Design the support for the neutral and earth bars across one end of a distribution box. Datum: middle of the board at the wall's face, y toward that end, z outward.

It rests on two pillars at (±138, 181), top z −33, with 3.9 screws, and on two props at (±139.5, 201), top z −45. Nothing may stand between them, since cables pass below z −47. The end wall's ribs begin at y 207, but its shelf reaches in to y 203 between z −16 and −2. The box's side walls stand at x ±143.2 at z −45 and lean apart toward the front; the cover lies at z 0.

Two brass bars, 120 x 12 x 18 high, lie end to end. Wires enter from the rails' side: fourteen 5 mm holes at 6.5 pitch, 9 up, and 9.5 mm holes at ±52, 7.5 up. A hood over each bar rises 25.5 above the bar's underside. Its two legs, 7 wide, stand 62.4 from the bar's middle and hook 2.25 below that underside.

Leave places for two later bars, 106 x 8 x 12. A screwdriver pushes with 80 N anywhere. 400 V, 125 A; 30,000 a year.

This is a beam with 279 mm between its supports that must also insulate warm metal. Injection-moulded PC V0 suits both.

The hood's height under the cover puts the bars' underside at z −27, with 1.5 mm to spare. From there two walls run from z −14 down to −45, 31 deep; wire slots leave 24.5 of the one toward the rails at most ways. Taken alone they sink 80 x 279³ / (48 x 2,300 x 7,400) = 2.1 mm under 80 N at the middle. Zigzag braces 1.6 thick tie them together below the floor.

At z −45 the side walls are 286.4 apart. A holder 286 long would have 0.18 mm at each end, less than mouldings of this length vary, so some would jam. At 285 it has 0.68.

The channel is 12.5 wide, so its walls take the tightening torque. Stops leave each bar 0.2 mm at either end. Beside them, windows in the 2 mm floor let the hood's legs hook under.

The wall toward the rails has a slot before each way, through which the wire is pushed into the bar. A lower tier beside the channel takes the later bars under four hooks; windows below the hooks let the mould form them without slides. A post whose face leaned even 0.125 mm away from the bar as it rises would trap the core. So below each hook the face leans 0.125 mm toward the bar, from a foot in line with the window's edge, and at its top leaves the bar 0.2 mm.

CAD program (build123d, mm):

```python
"""Terminal holder."""

from math import ceil
from build123d import *

WALL = 2
THIN = 1.6
WEB = 0.6
DRAFT, FINE_DRAFT, PLAY = 1, 0.5, 0.25
BARB = 0.8
CLEAR_D = 4.4
RIM_W = 360
RIM_H = 470
PILLAR_X = 138
PILLAR_Y = 181
BAR_X, BAR_Y, BAR_Z, BAR_L = 78, 194, -27, 120
BAR_W = 12
END_PLAY = 0.2
WAY_PITCH, MAIN_WAY_X = 6.5, 52
SMALL_WAYS = [(WAY_PITCH * (i - 6.5), 9, 5, 4) for i in range(14)]  # place, height, wire hole, thread; to 10 mm2
MAIN_WAYS = [(x, 7.5, 9.5, 8) for x in (-MAIN_WAY_X, MAIN_WAY_X)]  # to 50 mm2
HOLDER_W, CHANNEL_H, TREAD_Z = 285, 13, -33
BRACES, BRACE_PITCH, BRACE_L, STOP_W = 16, 16, 19.5, 3.5
TIER_W, TIER_Z, MIDDLE_WAYS, MIDDLE_PITCH = 262, -45, 4, 8
SPARE_X, SPARE_L, SPARE_W, SPARE_H, SPARE_WAYS = 71.5, 106, 8, 12, 16  # stock bars that the lower tier takes
LEG_W = 7
CHANNEL_W = BAR_W + 2 * PLAY
HOOD_L = BAR_L + 2 * (BARB + THIN)
TIER_Y = BAR_Y - CHANNEL_W / 2 - WALL - SPARE_W / 2 - PLAY
CUT = Mode.SUBTRACT


def two(x, y=0):
    return [(-x, y), (x, y)]


def ends(x, reach, y):
    return two(x + reach, y) + two(x - reach, y)


def row(count, pitch, y):
    return [(pitch * (i - (count - 1) / 2), y) for i in range(count)]


def pad(w, h, z0, z1, at=((0, 0),), r=0, mode=Mode.ADD, draft=DRAFT):
    """Blocks, w x h at z0, that narrow by the draft toward z1."""
    with BuildSketch(*[Plane((x, y, z0), (1, 0, 0), (0, 0, z1 - z0)) for x, y in at]) as base:
        RectangleRounded(w, h, r) if r else Rectangle(w, h)
    extrude(base.sketch, abs(z1 - z0), taper=draft, mode=mode)


def peg(d, z0, z1, at, mode=Mode.ADD, draft=FINE_DRAFT):
    """Round bosses or cored holes, d across at z0, that narrow toward z1."""
    with BuildSketch(*[Plane((x, y, z0), (1, 0, 0), (0, 0, z1 - z0)) for x, y in at]) as base:
        Circle(d / 2)
    extrude(base.sketch, abs(z1 - z0), taper=draft, mode=mode)


top, under, ear_z, hook_z = BAR_Z + CHANNEL_H, BAR_Z - WALL, TREAD_Z + WALL, TIER_Z + SPARE_H + PLAY
seat, seat_w = SPARE_L / 2 + END_PLAY, SPARE_W + 2 * PLAY
front, comb = BAR_Y - (CHANNEL_W + WALL) / 2, TIER_Y - (seat_w + WALL) / 2
with BuildPart() as holder:
    # The lower tier comes empty; four hooks take two more bars, on posts that lean inward to free the core below each hook
    pad(TIER_W, STOP_W, TIER_Z, top, [(0, TIER_Y)])
    with BuildSketch(Plane.XZ), Locations(two(SPARE_X)):
        Polygon((seat + PLAY / 2, TIER_Z), (seat + WALL, TIER_Z), (seat + THIN, hook_z + WALL), (seat + PLAY, hook_z + WALL),
                (seat - BARB, hook_z + WEB), (seat - BARB, hook_z), (seat, hook_z), align=None)
        mirror(about=Plane.YZ)
    extrude(amount=-RIM_H, mode=Mode.INTERSECT)
    # Two channels, one a step below the other, and a screw ear at each end
    pad(TIER_W, seat_w + 2 * WALL, TIER_Z, TIER_Z - WALL, [(0, TIER_Y)], draft=0)
    with BuildPart():
        pad(TIER_W, seat_w + 2 * WALL, TIER_Z, ear_z, [(0, TIER_Y)], draft=FINE_DRAFT)
        pad(HOLDER_W - 1, seat_w + 2 * THIN, TREAD_Z, ear_z, [(0, TIER_Y)], draft=0)
        pad(TIER_W - 2 * WALL, seat_w + PLAY, ear_z, TIER_Z, [(0, TIER_Y)], mode=CUT, draft=FINE_DRAFT)
    pad(HOLDER_W, CHANNEL_W + 2 * WALL, TIER_Z, top, [(0, BAR_Y)], draft=FINE_DRAFT)
    pad(RIM_W, CHANNEL_W, top, BAR_Z, [(0, BAR_Y)], mode=CUT, draft=FINE_DRAFT)
    pad(TIER_W, seat_w + 2 * (WALL + PLAY), TIER_Z - WALL, TREAD_Z, two(TIER_W - PLAY, TIER_Y - WALL), mode=CUT, draft=FINE_DRAFT)
    peg(CLEAR_D, ear_z, TREAD_Z, two(PILLAR_X, PILLAR_Y), CUT)
    # Under the upper channel, two deep walls and zigzag braces bear the screwdriver's push
    pad(RIM_W, CHANNEL_W, TIER_Z, under, [(0, BAR_Y)], mode=CUT, draft=FINE_DRAFT)
    with BuildSketch(Plane.XY.offset(under)):
        with Locations([Location(at, -45 * (-1) ** i) for i, at in enumerate(row(BRACES, BRACE_PITCH, BAR_Y))]):
            Rectangle(BRACE_L, THIN)
    extrude(amount=TIER_Z - under, taper=FINE_DRAFT)
    # Two stops at each end of a bar; windows for the housings' legs and under the hooks
    for y in (BAR_Y + way * ((LEG_W + STOP_W) / 2 + PLAY) for way in (1, -1)):
        pad(WALL, STOP_W, BAR_Z, top, ends(BAR_X, (BAR_L + WALL) / 2 + END_PLAY, y), draft=FINE_DRAFT)
    pad(2 * THIN, LEG_W, BAR_Z, under, ends(BAR_X, HOOD_L / 2 + PLAY - THIN, BAR_Y), mode=CUT, draft=0)
    pad(2 * THIN, STOP_W, TIER_Z, TIER_Z - WALL, ends(SPARE_X, seat + PLAY / 2 - THIN, TIER_Y), mode=CUT, draft=0)
    # A slot before each way
    for ways in (SMALL_WAYS, MAIN_WAYS):
        _, z, d, _ = ways[0]
        slots = [p for x, *_ in ways for p in two(BAR_X + x, front)]
        pad(ceil(d), 2 * THIN, top, BAR_Z + z - d / 2, slots, mode=CUT, draft=FINE_DRAFT)
    slots = [p for x, y in row(SPARE_WAYS, WAY_PITCH, comb) for p in two(SPARE_X + x, y)]
    pad(WAY_PITCH - THIN, 2 * THIN, ear_z, TIER_Z + WALL, slots, mode=CUT, draft=FINE_DRAFT)
    for y, high, low in ((front, top, BAR_Z + 3 * WALL), (comb, ear_z, TIER_Z + WALL)):
        pad(MIDDLE_PITCH - WALL, 2 * THIN, high, low, row(MIDDLE_WAYS, MIDDLE_PITCH, y), mode=CUT, draft=FINE_DRAFT)

result = holder.part
```
